- The part closes the top of a mobile robot's frame and carries 1,000 N, through a deck or a bolted-on module.
- Datum: centre of its underside; x aft, y right.
- Supports: two welded wall flanges, x = ±148 to ±175, y up to ±176, with M6 threads at x = ±160, y = 0 and ±120, scattered by about 0.5. Their screws have button heads, 10.5 across and 3.3 high. Clear span: 296.
- Module: M8 at x = ±125, y = ±150; 6 mm dowels at x = 0, y = ±150.
- The deck lies flat on top. Four buttons under it, 30 across and 5.7 deep, sit at x = ±205, y = ±175.
- Skin flanges, 2 thick, slide in from both ends between deck and frame, outside y = ±186. Four 4 mm pins at x = ±16, y = ±198 guide them.
- Control panel: M3 at x = 241 and 329, y = ±87; its switches hang through.
- A battery 230 x 180 and its 278 long strap lift out through the middle.
- Skin's inner face: y = ±208, x = ±348, with rounded corners.
- 200 a year, used indoors.

Deck and module need one flat face, so this is a single 8 mm plate of 6061-T6: laser-cut, then milled where it needs depth. The M3, pin, dowel and clinch-nut holes are drilled on the mill, and the dowel holes reamed, as a laser is too coarse for them in 8 mm plate.

The battery window is 282 x 204 mm, which leaves 82 mm of full-thickness rail on each side. With 500 N at mid-span, a rail sees 500 x 296/4 = 37 N m. Less the dowel hole that is 46 MPa, with about 1.1 mm of sag. A 5 mm plate would sag over 4 mm.

Outside y = ±184 the top is milled down 2.5 mm, so the 2 mm skin flanges slide in with 0.5 to spare. Bevels at the corner flats lead them in. Holes of 31 mm take the deck's buttons.

The six wall screws have 7.5 mm holes to absorb the welded walls' scatter, and pockets 3.6 mm deep that sink their heads below the deck. The M8 holes take clinch nuts from below. The outline stays 3 mm inside the skin.

The model, in FreeCAD:

```python
"""Upper frame. Carries the deck, or a top module in its place."""

import math
import FreeCAD as App
import Part
from FreeCAD import Vector

LENGTH = 700
WIDTH = 420
SIDE_HALF, CORNER_ANGLE, TIGHT_R, WIDE_R = 255, 33, 50, 170  # each corner: a tight bend, a short flat, a wide bend
REBATE_LEAD = 3
GUIDE_X = 16
GUIDE_Y = 198
GUIDES = [(a * GUIDE_X, b * GUIDE_Y) for a in (-1, 1) for b in (-1, 1)]
CATCHES = [(a * 205, b * 175) for a in (-1, 1) for b in (-1, 1)]  # buttons under the deck: the shells' flanges slide over their heads and lock it
CATCH_HOLE = 31
CLINCH = {3: 4.2, 4: 5.4, 5: 6.4, 6: 8.7, 8: 10.5}
DOWEL_D = 4
TOP_T, TOP_INSET, REBATE_Y, REBATE_DEEP = 8, 5, 184, 2.5
TOP_SCREW_X, TOP_SCREW_YS, TOP_HOLE, TOP_POCKET_D, TOP_POCKET_DEEP = 160, (-120, 0, 120), 7.5, 14, 3.6  # wide holes take up the scatter of the welded walls
TOP_SCREWS = [(s * TOP_SCREW_X, y) for s in (-1, 1) for y in TOP_SCREW_YS]
MODULE_BOLTS = [(a * 125, b * 150) for a in (-1, 1) for b in (-1, 1)]  # M8 on 300 x 250 for the top module
MODULE_DOWELS, MODULE_DOWEL_D = [(0, -150), (0, 150)], 6
TOP_WINDOWS = [(0, 282, 204), (-243, 116, 224), (202, 36, 264)]  # x, length, width; the battery lifts out through the first
PLATE_SCREWS = [(x, s * 87) for x in (241, 329) for s in (-1, 1)]
BOTH = (-1, 1)


def outline(points, radii):
    """A polygon with rounded corners, one radius for each."""
    corners = [Vector(x, y, 0) for x, y in points]
    arcs = []
    for i, (corner, radius) in enumerate(zip(corners, radii)):
        back = (corners[i - 1] - corner).normalize()
        ahead = (corners[(i + 1) % len(corners)] - corner).normalize()
        half_angle = back.getAngle(ahead) / 2
        reach = radius / math.tan(half_angle)
        middle = (back + ahead).normalize() * (radius / math.sin(half_angle) - radius)
        arcs.append((corner + back * reach, corner + middle, corner + ahead * reach))
    edges = []
    for i, (start, middle, end) in enumerate(arcs):
        edges.append(Part.Arc(start, middle, end).toShape())
        edges.append(Part.LineSegment(end, arcs[(i + 1) % len(arcs)][0]).toShape())
    return Part.Face(Part.Wire(edges))


def mirrored(half):
    """A closed outline from its half on the +y side."""
    return [(x, -y) for x, y in half] + half[::-1]


def plan(inset):
    """The body's outline seen from above, drawn in by inset."""
    end_half = WIDTH / 2 - (LENGTH / 2 - SIDE_HALF) * math.tan(math.radians(CORNER_ANGLE))
    end_x = LENGTH / 2 - inset
    end_y = end_half - inset * math.tan(math.radians(90 - CORNER_ANGLE) / 2)
    side_x = SIDE_HALF - inset * math.tan(math.radians(CORNER_ANGLE) / 2)
    side_y = WIDTH / 2 - inset
    half = [(-end_x, end_y), (-side_x, side_y), (side_x, side_y), (end_x, end_y)]
    tight, wide = TIGHT_R - inset, WIDE_R - inset
    return outline(mirrored(half), [wide, tight, tight, wide] * 2)


def holes(points, d, bottom=-1):
    """Cylinders from bottom up past the top."""
    return [Part.makeCylinder(d / 2, 2 * TOP_T, Vector(x, y, bottom)) for x, y in points]


def pierce(face):
    """A cutter that goes right through the piece."""
    return face.translated(Vector(0, 0, -1)).extrude(Vector(0, 0, 2 * TOP_T))


def turned(angle):
    return App.Placement(Vector(0, 0, 0), App.Rotation(Vector(0, 0, 1), angle))


def moved(x, y, z):
    return App.Placement(Vector(x, y, z), App.Rotation())


def rebate_mouths():
    """A place on each of the upper frame's corner flats, level with its top: x runs along the edge, and s times y points outward."""
    return [(turn * moved(SIDE_HALF, s * WIDTH / 2, TOP_T) * turned(-s * CORNER_ANGLE) * moved(0, -s * TOP_INSET, 0), s) for turn in ENDS for s in BOTH]


ENDS = [turned(180), turned(0)]  # front, rear

bevel = REBATE_DEEP + REBATE_LEAD
frame = plan(TOP_INSET).extrude(Vector(0, 0, TOP_T))

cutters = []
for x, length, width in TOP_WINDOWS:
    window = mirrored([(x - length / 2, width / 2), (x + length / 2, width / 2)])
    cutters.append(pierce(outline(window, [12] * 4)))
cutters.append(pierce(outline(mirrored([(242, 58), (256, 58), (256, 89), (323, 89), (323, 58), (333, 58)]), [3] * 12)))  # under the controls
for s in BOTH:  # rebates for the shells' flanges
    y = REBATE_Y if s > 0 else -WIDTH
    cutters.append(Part.makeBox(2 * LENGTH, WIDTH - REBATE_Y, TOP_T, Vector(-LENGTH, y, TOP_T - REBATE_DEEP)))
for mouth, s in rebate_mouths():
    corners = [Vector(-WIDE_R / 2, y, z) for y, z in [(-s * bevel, 0), (s, 0), (s, -bevel - 1), (-s * bevel, 0)]]
    wedge = Part.Face(Part.makePolygon(corners)).extrude(Vector(WIDE_R, 0, 0))
    cutters.append(wedge.transformed(mouth.toMatrix()))
cutters += holes(TOP_SCREWS, TOP_HOLE)
cutters += holes(TOP_SCREWS, TOP_POCKET_D, TOP_T - TOP_POCKET_DEEP)
cutters += holes(CATCHES, CATCH_HOLE)
cutters += holes(MODULE_BOLTS, CLINCH[8])
cutters += holes(MODULE_DOWELS, MODULE_DOWEL_D)
cutters += holes(PLATE_SCREWS, 3)
cutters += holes(GUIDES, DOWEL_D)

for cutter in cutters:
    frame = frame.cut(cutter)

result = frame.removeSplitter()
Part.show(result)
```
